In a climbing robot, one roller turns round a motor whose housing ends in a flange. This part holds the flange to the robot's plastic body. Measure from the roller's axis and from the flange's outer face.

- The flange is 64 mm across, with four M5 threads on a 38 mm square, 8 mm deep. The motor's rear end lies open within its 36 mm bore.
- The body's seat is two flat boss faces, 18 mm from the axis and parallel to it, each 12 mm across, with M5 threaded inserts 33 mm above and below the axis, 6 mm out from the flange's face. Between the bosses there is room 10 mm deeper. Gussets 78.2 mm apart stand at the seat's ends, 5 mm high.
- The screws for the seat go in from the trunk's side.
- The brake reacts with 15 N m, and up to 200 N presses toward the seat.
- Outdoor use; 1,500 a year.

Two faces at right angles have to be joined: the flange's and the seat's. A thick plate does it without a bend or a weld. I mill it from 12 mm aluminium, so that the seat's screws, 6 mm from the flange, run through the middle of its thickness with 3.2 mm of metal on both sides.

The plate is 50 mm square round the flange's four screws, and dips 7 mm between the bosses. Two ears, 8 mm thick, reach out along the seat to 78 mm overall. They fit between the gussets with 0.1 mm at each end, so the gussets take the shear and the screws only clamp. The brake's 15 N m pulls on screws 66 mm apart: 15 / 0.066 = 230 N, little for an M5.

The two radii between the dip and the ears' seat faces decide whether the plate sits flat. At 3.6 mm, like those on the ears' other side, they would end 28.6 mm from the axis, but the bosses begin at 33 - 6 = 27 mm, so the radii would ride on the bosses' rims and hold the ears 0.4 mm off. I make these two 1.5 mm, milled with a 3 mm cutter: they end at 26.5 mm, 0.5 mm clear of the bosses.

A 36 mm window leaves the motor's end open and takes out 33 g. Outline, window and flange holes are cut in one set-up; the ears' holes are drilled in a jig.

CAD program (OpenSCAD, mm):

```openscad
// Motor bracket.

$fn = 96;
eps = 0.01;

FLANGE_HOLES = 38;
BLOCK_T = 12;
BLOCK_FOOT = 18;
BLOCK_EAR = 8;
BLOCK_SCREWS = 33;
BLOCK_L = 78;
BRACKET_W = 50;
BRACKET_WINDOW = 36;

SIDES = [1, -1];

function flipped(corners) =
    [for (k = [len(corners) - 1 : -1 : 0]) [-corners[k][0], corners[k][1], corners[k][2]]];

function both_sides(half) = concat(half, flipped(half));

function point(corner) = [corner[0], corner[1]];

function direction(a, b) = (point(b) - point(a)) / norm(point(b) - point(a));

// The points of an outline of square corners [x, y, radius], each rounded to its radius.
function outline(corners) = [
    for (k = [0 : len(corners) - 1])
        let (
            n = len(corners),
            corner = corners[k],
            r = corner[2],
            come = direction(corners[(k + n - 1) % n], corner),
            go = direction(corner, corners[(k + 1) % n]),
            centre = point(corner) + (go - come) * r,
            steps = $fn / 4
        )
        for (i = [0 : steps])
            centre + r * (come * sin(90 * i / steps) - go * cos(90 * i / steps))
];

module block_screw_holes(spacing, height) {
    for (s = SIDES)
        translate([s * spacing, 0, height / 2])
            rotate([90, 0, 0])
                cylinder(d = 5.5, h = 100, center = true);
}

module motor_bracket_outline() {
    ear = BLOCK_FOOT - BLOCK_EAR;
    half = BRACKET_W / 2;
    polygon(outline(both_sides([
        [half, -half, 6],
        [half, ear, 3.6],
        [BLOCK_L / 2, ear, 1],
        [BLOCK_L / 2, BLOCK_FOOT, 1],
        [half, BLOCK_FOOT, 1.5],  // the radius of 1.5 ends short of the seat's bosses
        [half, half, 3]
    ])));
}

module bracket() {
    difference() {
        linear_extrude(BLOCK_T)
            motor_bracket_outline();

        translate([0, 0, -eps])
            cylinder(d = BRACKET_WINDOW, h = BLOCK_T + 2 * eps);

        for (a = SIDES, b = SIDES)
            translate([a * FLANGE_HOLES / 2, b * FLANGE_HOLES / 2, -eps])
                cylinder(r = 2.75, h = BLOCK_T + 2 * eps);

        block_screw_holes(BLOCK_SCREWS, BLOCK_T);
    }
}

bracket();
```
